A 17 mm tube (16.99) crosses a drone's body and tilts its rotors through 95°. A drive gear locates it against the left bearing. We need the part that locates it against the right one and also carries the magnet ring of the angle sensor.

Measure from the inner face of the 6803 bearing, inward along the tube. The inner ring is 19.9 mm across. The nylon wall over the bearing is 2.5 mm thick with a 23.5 mm hole, and screw bosses beyond it leave a radius of 17.5 mm free as far as 7 mm. The magnet ring is 30 mm outside and 5 wide, and its middle must lie at 21 mm, opposite the reader.

The printed body varies by some tenths of a millimetre, so the position along the tube has to be set at assembly. Allow 100 N along the tube; no drive torque passes here. There are two tubes per drone: 48 a year.

Because the body's width varies, a fixed groove or cross-hole in the tube would leave end play. A split clamp can be pushed against the bearing and tightened there.

The part is turned from 6061-T6 with a 17.02 mm bore. A 19.8 mm nose, 6.5 mm long, passes through the wall and touches only the bearing's inner ring. Behind it the hub is 30 mm across.

A 3.2 mm slit along one side and a 1.2 mm cross slit free half the hub as jaws. One M3 screw, 11.7 mm from the axis, closes them. Even 1 kN in that screw gives about 2 x 0.15 x 1,000 = 300 N of grip along the tube.

Beyond the cross slit a 2 mm rim stays whole, so clamping doesn't distort the face that the magnet ring is bonded to. The total length is 18.5 mm, which puts the middle of the 5 mm ring at 21 mm.

CAD program (build123d, mm):

```python
"""Shaft collar. Clamped where it meets its bearing, so it takes up the scatter of the printed body; its rim carries the encoder's ring."""

from build123d import *

LEAD_IN = 0.3
NOSE_D = 19.8
NOSE_LONG = 6.5
HUB_D = 30
HUB_LONG = 10
HUB_BORE = 17.02
SLIT, CROSS_SLIT, CLAMP_AT, CLAMP_SEAT, COLLAR_RIM, HEAD_ROOM = 3.175, 1.2, 11.7, 5.5, 2, {3: 6, 4: 7.6}  # the hub is a split clamp; its screw lies CLAMP_AT from the axis
LOCK_AT, TEETH_AT = NOSE_LONG + (HUB_LONG - CROSS_SLIT) / 2, NOSE_LONG + HUB_LONG
Y = Vector(0, 1, 0)
Z = Vector(0, 0, 1)
STAND = (Align.CENTER, Align.CENTER, Align.MIN)
CUT = Mode.SUBTRACT


def aim(point, way, across=None):
    """A place at the point whose z runs along way."""
    return Plane(Vector(point), x_dir=across, z_dir=way).location


def boss(point, way, d, length, mode=Mode.ADD):
    with Locations(aim(point, way)):
        Cylinder(d / 2, length, align=STAND, mode=mode)


def hole(point, way, d, depth):
    boss(point, way, d, depth, CUT)


def lead_in(point, way, d):
    """Chamfers the mouth of a bore."""
    with Locations(aim(point, way)):
        Cone(d / 2 + LEAD_IN, d / 2, LEAD_IN, align=STAND, mode=CUT)


def seat(point, way, d, depth):
    hole(point, way, d, depth)
    lead_in(point, way, d)


def slab(xs, ys, zs, mode=Mode.ADD):
    with Locations(tuple(sum(pair) / 2 for pair in (xs, ys, zs))):
        Box(*(abs(b - a) for a, b in (xs, ys, zs)), mode=mode)


def about(middle, size):
    return middle - size / 2, middle + size / 2


def outline(plane, points):
    with BuildSketch(plane) as shape:
        with BuildLine():
            Polyline(*points, close=True)
        make_face()
    return shape.sketch


def turned(points):
    """A solid of revolution about z, from (radius, z) corners."""
    with BuildPart() as solid:
        revolve(outline(Plane.XZ, points), Axis.Z)
    return solid.part


def hub(top):
    """Nose for a bearing's inner ring, and a hub of which a cross slit frees one half as a clamp."""
    add(turned([(HUB_BORE / 2, 0), (NOSE_D / 2, 0), (NOSE_D / 2, NOSE_LONG), (HUB_D / 2, NOSE_LONG), (HUB_D / 2, TEETH_AT), (HUB_BORE / 2, TEETH_AT)]))
    seat((0, 0, 0), Z, HUB_BORE, top)
    lead_in((0, 0, top), -Z, HUB_BORE)
    slab((0, HUB_D), about(0, 2 * HUB_D), (TEETH_AT - CROSS_SLIT, TEETH_AT), CUT)
    slab((0, HUB_D), about(0, SLIT), (0, TEETH_AT), CUT)
    hole((CLAMP_AT, -CLAMP_SEAT, LOCK_AT), -Y, HEAD_ROOM[3], HUB_D)
    hole((CLAMP_AT, 0, LOCK_AT), -Y, 3.4, HUB_D)
    hole((CLAMP_AT, 0, LOCK_AT), Y, 3, HUB_D)


with BuildPart() as collar:
    boss((0, 0, TEETH_AT), Z, HUB_D, COLLAR_RIM)
    hub(TEETH_AT + COLLAR_RIM)

result = collar.part
```
